One side of a robot's elbow joint needs a hollow pivot; a reducer on the other side already fixes the axis. Let z = 0 be the outer seat on the arm's cheek, with the elbow toward −z. The cheek has a 74 mm bore, 7 mm long, which may lie 0.15 mm off the true axis, six M3 threads on an 82 mm circle, and a 90 mm recess round the seat. The elbow's face is at z = −9. Behind it a 72 mm seat, 9.5 mm deep, takes a sealed bearing of 55 × 72 × 9 mm, whose outer ring slides. A plastic cable bush, 50.1 mm outside, presses in from the cheek's side; its barb, 50.8 mm across, ends 2 mm from the pivot's inner tip. An emergency stop puts up to 470 N on the bearing. The pivot must come out again for service. Make 400 a year.

The reducer fixes the axis, so this pivot must find its place from the bearing. Its pilot is 73.6 mm in the 74 mm bore, and the 3.4 mm screw holes have play too. The 0.2 mm on each side covers the 0.15 mm error. The six screws are tightened last.

The bearing seat is 55.01 mm, a press fit for the inner ring, and runs from z = −18 to −9. A 59 mm shoulder, 2 mm long, stops the ring and bridges the gap between cheek and elbow. The flange is 89 mm across and 4 mm thick. Two M3 threads in it push the pivot out again.

The bore is 50 mm, with a recess of 51 mm over the last 2.2 mm for the bush's barb. That leaves 2 mm of wall under the bearing. Bending is small: 470 N × 13.5 mm on the 55/50 tube gives about 1.2 MPa. Everything is round about one axis, so it is turned from C45, drilled, and blackened against rust.

CAD program (build123d, mm):

```python
"""J3 journal."""

import math
from typing import NamedTuple
from build123d import *

PITCH = {2.5: 0.45, 3: 0.5, 4: 0.7, 5: 0.8, 6: 1.0, 8: 1.25, 12: 1.0, 16: 1.5}  # M12 and M16 are fine
CLEARANCE = {2.5: 2.9, 3: 3.4, 4: 4.5, 5: 5.5, 6: 6.6, 8: 9.0}
WAYS = {"+X": (1, 0, 0), "-X": (-1, 0, 0), "+Y": (0, 1, 0), "-Y": (0, -1, 0), "+Z": (0, 0, 1), "-Z": (0, 0, -1)}


class Holes(NamedTuple):
    """Like holes whose mouths look toward `side` and lie at the coordinate `at`; points give the other two coordinates.
    kind: drilled, reamed or tapped through, dowel (reamed) or blind (tapped), faced (flat floor), milled, or bored (a fit, with a lead-in)."""

    side: str
    at: float
    points: list
    d: float
    depth: float
    kind: str = "drilled"

    @property
    def floor(self):
        return self.at - sum(WAYS[self.side]) * self.depth

    def centres(self, sunk=0):
        level, axis = self.at - sum(WAYS[self.side]) * sunk, "XYZ".index(self.side[1])
        return [(*p[:axis], level, *p[axis:]) for p in self.points]

    def places(self, sunk=0):
        return [Plane(c, z_dir=WAYS[self.side]).location for c in self.centres(sunk)]

    def floors(self):
        return self.places(self.depth)


class Journal(NamedTuple):
    """A hollow pivot on a fork's cable side, with its ball bearing (bore, outside, width).
    The reducer's rollers locate the joint. So the journal has play in its cheek, finds its place from the bearing, and is only then screwed tight."""

    bearing: tuple
    flange: float
    pilot: float
    pilot_length: float
    gap: float
    bore: float
    circle: float
    screw: float
    barbed: bool = False  # a wide liner shrinks loose in the cold, so it has a barb that snaps into a recess in the journal's tip

    @property
    def seat(self):
        """The H7 bore in which the outer ring slides, with end float: diameter and depth. Only the inner ring is pressed."""
        return self.bearing[1] + SNUG, self.bearing[2] + END_FLOAT


def ring(circle, count, turn=0, centre=(0, 0)):
    angles = [math.radians(turn + k * 360 / count) for k in range(count)]
    return [(centre[0] + circle / 2 * math.cos(a), centre[1] + circle / 2 * math.sin(a)) for a in angles]


LEAD_IN = 0.5
POINT = math.tan(math.radians(20))  # a drill's point, to its radius
PRESS = 0.02
SNUG = 0.02
FLOAT = 0.4
END_FLOAT = 0.5
J3_JOURNAL = Journal((55, 72, 9), 89, 74, 7, 2, 50, 82, 3, barbed=True)
JOURNAL_FLANGE, JOURNAL_SCREWS = 4, 6
BARB_RECESS = (0.5, 2.2)


def turned(points, plane=Plane.XY):
    """The profile (radius, height) turned about the plane's normal."""
    with BuildPart() as part:
        with BuildSketch(Plane(plane.origin, plane.x_dir, -plane.y_dir)):
            with BuildLine():
                Polyline(*points, close=True)
            make_face()
        revolve(axis=Axis(plane.origin, plane.z_dir))
    return part.part


def sink(*patterns):
    """Cuts holes into the part that is being built."""
    for holes in patterns:
        r, depth = holes.d / 2, holes.depth
        shape = [(r, 0), (r, -depth), (0, -depth)]
        if holes.kind == "bored":
            shape = [(r + LEAD_IN, 0), (r, -LEAD_IN), *shape[1:]]
        if holes.kind in ("blind", "dowel"):
            core, run_out = (r - PITCH[holes.d] / 2, depth + 2 * PITCH[holes.d]) if holes.kind == "blind" else (r - 0.1, depth + 0.6)
            shape = [*shape[:2], (core, -depth), (core, -run_out), (0, -run_out - POINT * core)]
        cutter = turned([(0, 0), *shape])
        with Locations(*holes.places()):
            add(cutter, mode=Mode.SUBTRACT)


def stepped(steps, inside=False, lead=LEAD_IN):
    """The line (radius, z) along such steps, with a chamfer on every edge that stands out."""
    points, way = [], -1 if inside else 1
    for k, (d, start, end) in enumerate(steps):
        r = d / 2
        for z, other, run in ((start, steps[k - 1][0] if k else None, 1), (end, steps[k + 1][0] if k + 1 < len(steps) else None, -1)):
            proud = other is None or (d - other) * way > 2.4 * lead
            points += [(r - way * lead, z), (r, z + run * lead)][::run] if proud else [(r, z)]
    return points


def round_piece(outside, inside=(), lead=LEAD_IN):
    bore = stepped(inside, True, lead) if inside else [(0, outside[0][1]), (0, outside[-1][2])]
    return turned(stepped(outside, False, lead) + bore[::-1])


def journal_steps(j):
    """The flange's seat lies on z = 0, the spigot points toward -z."""
    bore, _, width = j.bearing
    neck, tip = -j.pilot_length - j.gap, -j.pilot_length - j.gap - width
    outside = [(bore + PRESS / 2, tip, neck), (bore + 4, neck, -j.pilot_length), (j.pilot - FLOAT, -j.pilot_length, 0), (j.flange, 0, JOURNAL_FLANGE)]
    deep, long = BARB_RECESS
    return outside, [(j.bore + 2 * deep, tip, tip + long), (j.bore, tip + long, JOURNAL_FLANGE)] if j.barbed else [(j.bore, tip, JOURNAL_FLANGE)]


def journal_holes(j):
    return Holes("+Z", JOURNAL_FLANGE, ring(j.circle, JOURNAL_SCREWS), CLEARANCE[j.screw], JOURNAL_FLANGE)


def journal_jacks(j):
    """Two threads for screws that lift the journal out."""
    return Holes("+Z", JOURNAL_FLANGE, ring(j.circle, 2, 90), j.screw, JOURNAL_FLANGE, "tapped")


j = J3_JOURNAL

with BuildPart() as part:
    add(round_piece(*journal_steps(j)))
    sink(journal_holes(j), journal_jacks(j))

result = part.part
```
